Each side of a centrifuge's lid has a hook that pulls down a striker. This part carries the hook's parts under a steel plate. Two per machine, 2,400 a year; use one part for both sides.

Datum is the striker's centre at the plate's underside; y points to the rear, z up.

- Striker: 4 x 20 mm, 20 along y, passing straight down.
- Two M5 screws come from above at x = ±21 and can be reached only from there.
- Hook pivot: a stud along y at x = 0, z = -50.5, held by an M6 screw from the front. Its seat is at y = -23. Its rear end rests in a separate lug.
- On one side, a gear motor, 38 mm square, with its face at y = -26 and its shaft, 6 mm, at (18, -76.5). Two M4 screws sit at ±(13, 13) from the shaft.
- On the other side, a switch on two M3 standoffs at (-20.2, -39) and (2, -28.7).

In use the hook pulls up with about 35 N. The space is dry.

The work splits into a level face under the plate and an upright face for stud, motor and switch. One bend joins them, so the part is an angle of 3 mm galvanised sheet, which needs no paint in a dry space.

The upright leg is 72 mm wide and 99 mm long. It covers the motor's square face on one side of the pivot and the switch on the other. All holes are in every piece, so left and right are the same part.

The level leg is 43 mm deep. A 7 x 26 mm slot lets the striker through. Beside it, two 6.4 mm holes take pressed-in M5 nuts, because nobody can hold a loose nut there.

Even without the lug, 35 N at about 25 mm from the leg bends it with less than 10 MPa. In a burst the lug shares the load.

Blank and holes are laser cut, then bent once.

The part in FreeCAD (millimetres):

```python
"""Lock bracket. The brief's datum lies at (0, 54, 360.5) here; the axes run the same way."""

import FreeCAD as App
import Part
from FreeCAD import Vector
from math import cos, radians

Y = Vector(0, 1, 0)
Z = Vector(0, 0, 1)
DECK = 367
SKIN = 1.5
FRAME_T = 3
PLATE_T = 5
CLINCH_HOLE = {4: 5.4, 5: 6.4}
AXIS = Vector(272, 320, 0)
GUARD_TOP = DECK - SKIN - PLATE_T
LOCK_X = 215
LOCK_Y = 54
LOCK_SCREW = 21
STRIKER_SLOT = (7, 26)
HOOK_Z = 310
LOCK_LEG_Y = 28
CRANK_AT = (505, 284)
GEAR_SCREWS, SWITCH_SCREWS = [(13, 13), (-13, -13)], [(-20.2, 321.5), (2, 331.8)]


def about(centre, spots):
    return [(centre.x + x, centre.y + y) for x, y in spots]


def holes(body, d, starts, way, depth):
    return body.cut([Part.makeCylinder(d / 2, depth, Vector(*p), way) for p in starts])


def at_y(y, spots):
    return [(x, y, z) for x, z in spots]


def flange(corner, inward, toward, height, length, t, reach):
    """A bent edge of inside radius t; corner is the middle of its outer corner line."""
    along = inward.cross(toward)
    start = corner - along * (length / 2)

    def at(u, v):
        return start + inward * u + toward * v

    outer = 2 * t * (1 - cos(radians(45)))
    inner = t * (2 - cos(radians(45)))
    edges = [
        Part.LineSegment(at(reach, 0), at(2 * t, 0)),
        Part.Arc(at(2 * t, 0), at(outer, outer), at(0, 2 * t)),
        Part.LineSegment(at(0, 2 * t), at(0, height)),
        Part.LineSegment(at(0, height), at(t, height)),
        Part.LineSegment(at(t, height), at(t, 2 * t)),
        Part.Arc(at(t, 2 * t), at(inner, inner), at(2 * t, t)),
        Part.LineSegment(at(2 * t, t), at(reach, t)),
        Part.LineSegment(at(reach, t), at(reach, 0)),
    ]
    profile = Part.Face(Part.Wire([e.toShape() for e in edges]))
    return profile.extrude(along * length)


t, top, crank = FRAME_T, GUARD_TOP, Vector(CRANK_AT[0] - AXIS.x - LOCK_X, CRANK_AT[1], 0)
bracket = flange(Vector(5, LOCK_LEG_Y, top), Y, -Z, 99, 72, t, reach=43)
slot_x, slot_y = STRIKER_SLOT
bracket = bracket.cut(Part.makeBox(slot_x, slot_y, 2 * t, Vector(-slot_x / 2, LOCK_Y - slot_y / 2, top - t)))
bracket = holes(bracket, CLINCH_HOLE[5], [(s * LOCK_SCREW, LOCK_Y, top) for s in (-1, 1)], -Z, t)
for d, spots in ((6.6, [(0, HOOK_Z)]), (9, about(crank, [(0, 0)])), (4.5, about(crank, GEAR_SCREWS)), (4.2, SWITCH_SCREWS)):
    bracket = holes(bracket, d, at_y(LOCK_LEG_Y, spots), Y, t)

result = bracket
Part.show(result)
```
